- What it does: holds the end of a cable conduit beside the tool of a robot arm, so that the lines leave it there for changer, camera and light.
- Datum: the tool's axis for x and y, the top of a camera bracket for z = 0.
- Bracket: a bar 20 mm wide along x, centred on y = 0, with M4 threads at x = 90 and 100, y = 3, 10 mm deep.
- Conduit: ends in a plastic sleeve 40 mm across and 11.5 mm long, upright, at x = 58, y = 18. A collar of 42 mm stands above it, from z = 12.
- The lines go down past the bar, at y = 15 and beyond.
- Load: the drag of about 0.65 m of conduit as the wrist turns.
- The sleeve must come out without the bracket being taken off.
- Lab air; 500 a year.

The outline is flat and the same at every height, so it is milled from 6061 plate and anodised black. It is 12 mm thick, so that the sleeve's collar rests on its top.

A split ring, 50 mm outside and 40 mm inside, grips the sleeve. Part of it lies over the bar, and 28 mm of the bore stays open past the bar's edge for the lines. An arm runs from the ring to x = 106 and lies on the bar. Two M4 screws 10 mm apart hold it there and stop it from turning.

The 3 mm slit is on the side away from the bar, where a driver gets at it. Two lugs carry one M4 x 20 screw, with a clear hole in one and thread in the other, so no nut is needed. It is set to only 0.5 N m, since it closes an open slit onto plastic. Corners where arm and lugs leave the ring have a 3.2 mm radius, for a 6 mm cutter.

The model, in build123d:

```python
"""Conduit end clamp. x and y are the brief's; z = 0 lies 54 mm above the bracket's top, which is at BAR_TOP."""

from build123d import *

CLEAR = {2: 2.4, 2.5: 2.9, 3: 3.4, 4: 4.5, 5: 5.5, 6: 6.6, 8: 9}
BAR_TOP = -54
END_AT, END_BORE, END_D, END_T, END_SCREWS_X, END_LUG = (58, 18), 40, 50, 12, (90, 100), 11
INSIDE_R = 3.2
UP = (Align.CENTER, Align.CENTER, Align.MIN)


def holes(d, z0, z1, spots=((0, 0),), on=Plane.XY):
    with Locations(*[on.location * Pos(x, y, min(z0, z1)) for x, y in spots]):
        Cylinder(d / 2, abs(z1 - z0), align=UP, mode=Mode.SUBTRACT)


def block(x, y, z, mode=Mode.ADD):
    with Locations((sum(x) / 2, sum(y) / 2, sum(z) / 2)):
        Box(*(abs(b - a) for a, b in (x, y, z)), mode=mode)


END_SCREW = Plane((END_AT[0] - END_LUG, END_AT[1] + END_D / 2 + 3.5, BAR_TOP + END_T / 2), (0, 0, 1), (-1, 0, 0))
END_SLIT = 3


def end_clamp_outline():
    x, y = END_AT
    with BuildSketch() as outline:
        with Locations(END_AT):
            Circle(END_D / 2)
        Polygon((x + 10, -3), (END_SCREWS_X[-1] + 6, -3), (END_SCREWS_X[-1] + 6, 10), (x + 10, y + 12), align=None)
        with Locations((x, y + END_D / 2)):
            Rectangle(2 * END_LUG, 18)
        fillet(on_circle(outline, END_D, END_AT), INSIDE_R)
    return outline.sketch


def on_circle(sketch, d, centre=(0, 0)):
    """The corners at which arm and lugs leave the ring."""
    corners = [v for v in sketch.vertices() if abs((Vector(v) - Vector(*centre)).length - d / 2) < 0.01]
    return [v for v in corners if any(e.geom_type == GeomType.LINE and v in e.vertices() for e in sketch.edges())]


x, y = END_AT
with BuildPart() as part:
    extrude(Plane.XY.offset(BAR_TOP) * end_clamp_outline(), amount=END_T)
    holes(END_BORE, BAR_TOP, BAR_TOP + END_T, [END_AT])
    block((x - END_SLIT / 2, x + END_SLIT / 2), (y, y + END_D), (BAR_TOP, BAR_TOP + END_T), Mode.SUBTRACT)
    holes(CLEAR[4], BAR_TOP, BAR_TOP + END_T, [(at, 3) for at in END_SCREWS_X])
    holes(CLEAR[4], 0, -END_LUG, on=END_SCREW)
    holes(4, -END_LUG, -2 * END_LUG, on=END_SCREW)

result = part.part
```
